This is the port in a pump unit's wall where the user plugs in an air hose with one hand. Air runs from −60 to +80 kPa, and 100 kPa at a fault.

Datum: the port's outer face, on which the plug's shoulder rests. Beyond it the plug has a 7.1 mm stem as far as 5.25 mm, which narrows by 5.75 mm to a 6.2 mm nose that ends at 9.3 mm. Two opposite lugs, 2.4 mm wide and 8.8 mm across their tips, lie from 3.95 to 5.15 mm in. An O-ring of 4 × 1.5 mm sits at 7.3 mm, in a groove 4.2 mm in diameter. A 45° clockwise turn must lock the plug.

The ABS wall is 2.5 mm thick with an 11.2 mm hole. Inside, a silicone tube of 3 × 7 mm carries the air on; keep within 25 mm of the wall's outside. A tug on the hose can reach 28 N before the hose slips off its plug. Yearly need: 20,000.

Lock, seal and tube connection share one axis, so one moulding carries all three. ABS bonds well to the ABS wall. An 11 mm body fits the hole, and a 12.5 mm flange, 1 mm thick, stops it outside.

The O-ring on its groove is about 7.1 mm across. The mouth is 7.4 mm, so the ring passes the locking features untouched and meets only the smooth 6.5 mm seal bore, where it is squeezed by about a fifth.

Two grooves lead the lugs in. Behind them, two windows right through the wall let the lugs turn 45° and lock. Open windows can be formed by the mould's two halves; closed pockets would need collapsing cores. The lugs bear on about 3.4 mm², so a 28 N tug gives 8 MPa.

The inner end is a 7 mm barb with two 4.5 mm crests for the 3 mm tube, and a 2 mm passage. One stepped core forms grooves, bore and passage.

The model, in CadQuery:

```python
"""Air socket. Y runs into the unit from the wall's outside; the port's outer face, the brief's datum, lies at Y = -1."""

import math
import cadquery as cq

TUBE_BORE = 4
INNER_BORE = 3  # inside the unit stock silicone tube 3 x 7, whose thick wall keeps tight bends open under vacuum
BARBS = {TUBE_BORE: (4.6, 5.4, 3.9), INNER_BORE: (4, 4.5, 3.4)}  # shank, two crests and tip, for tube of that bore
INNER_AIR_BORE = 2
BARB_L = 7
SOCKET_D, SOCKET_L, SOCKET_MOUTH, SOCKET_BORE, SOCKET_FLANGE, FLANGE_D = 11, 10, 7.4, 6.5, 1, 12.5  # the mouth lets the O-ring pass the bayonet untouched
BAYONET_R, BAYONET_W, BAYONET_Y, BAYONET_PLAY, BAYONET_TURN = 4.4, 2.4, (2.8, 4.3), 0.15, 45


def turned(profile):
    """A round feature about Y from (radius, length) corners."""
    return cq.Workplane("XY").polyline(profile).close().revolve(360, (0, 0, 0), (0, 1, 0))


def barb(length=BARB_L, tube=TUBE_BORE):
    """A hose barb with two crests, whose tube seats at the origin."""
    shank, crest, tip = (d / 2 for d in BARBS[tube])
    return turned([(0, -1), (shank, -1), (shank, 0.2 * length), (crest, 0.22 * length), (shank, 0.45 * length),
                   (shank, 0.63 * length), (crest, 0.65 * length), (tip, length), (0, length)])


def bayonet_face(play):
    return cq.Sketch().circle(BAYONET_R + play).rect(BAYONET_W + 2 * play, SOCKET_D, mode="i")


def socket_bore():
    """The seal's bore, the passage, and two grooves that lead the plug's lugs in."""
    mouth, r, floor, step = SOCKET_MOUTH / 2, SOCKET_BORE / 2, SOCKET_L - 1.4, BAYONET_Y[1] + 0.2
    bore = turned([(0, -SOCKET_FLANGE), (mouth + 0.5, -SOCKET_FLANGE), (mouth + 0.05, -0.2), (mouth, step), (r + 0.03, step + 0.9), (r, floor),
                   (INNER_AIR_BORE / 2 + 0.1, floor), (INNER_AIR_BORE / 2, SOCKET_L + BARB_L), (0, SOCKET_L + BARB_L)])
    grooves = (
        cq.Workplane("ZX", origin=(0, -SOCKET_FLANGE, 0))
        .transformed(rotate=(0, 0, BAYONET_TURN))
        .placeSketch(bayonet_face(BAYONET_PLAY + 0.03))
        .extrude(SOCKET_FLANGE + BAYONET_Y[0], taper=0.6)
    )
    return bore.union(grooves)


stop, turn = BAYONET_W / 2 + BAYONET_PLAY, math.radians(BAYONET_TURN)
apex = (stop, -stop / math.tan(turn / 2))

# the lugs lock clockwise in two windows; turned back to the other flank they stand in line with the grooves
window = (
    cq.Workplane("XZ", origin=(0, BAYONET_Y[1], 0))
    .polyline([apex, (apex[0], apex[1] + SOCKET_D),
               (apex[0] - SOCKET_D * math.sin(turn), apex[1] + SOCKET_D * math.cos(turn))])
    .close()
    .extrude(BAYONET_Y[1] - BAYONET_Y[0])
)

result = (
    turned([(0, -SOCKET_FLANGE), (FLANGE_D / 2, -SOCKET_FLANGE), (FLANGE_D / 2, 0), (SOCKET_D / 2, 0), (SOCKET_D / 2, SOCKET_L - 0.8), (SOCKET_D / 2 - 0.8, SOCKET_L), (0, SOCKET_L)])
    .union(barb(BARB_L, INNER_BORE).translate((0, SOCKET_L, 0)))
    .cut(socket_bore())
    .cut(window)
    .cut(window.rotate((0, 0, 0), (0, 1, 0), 180))
)
```
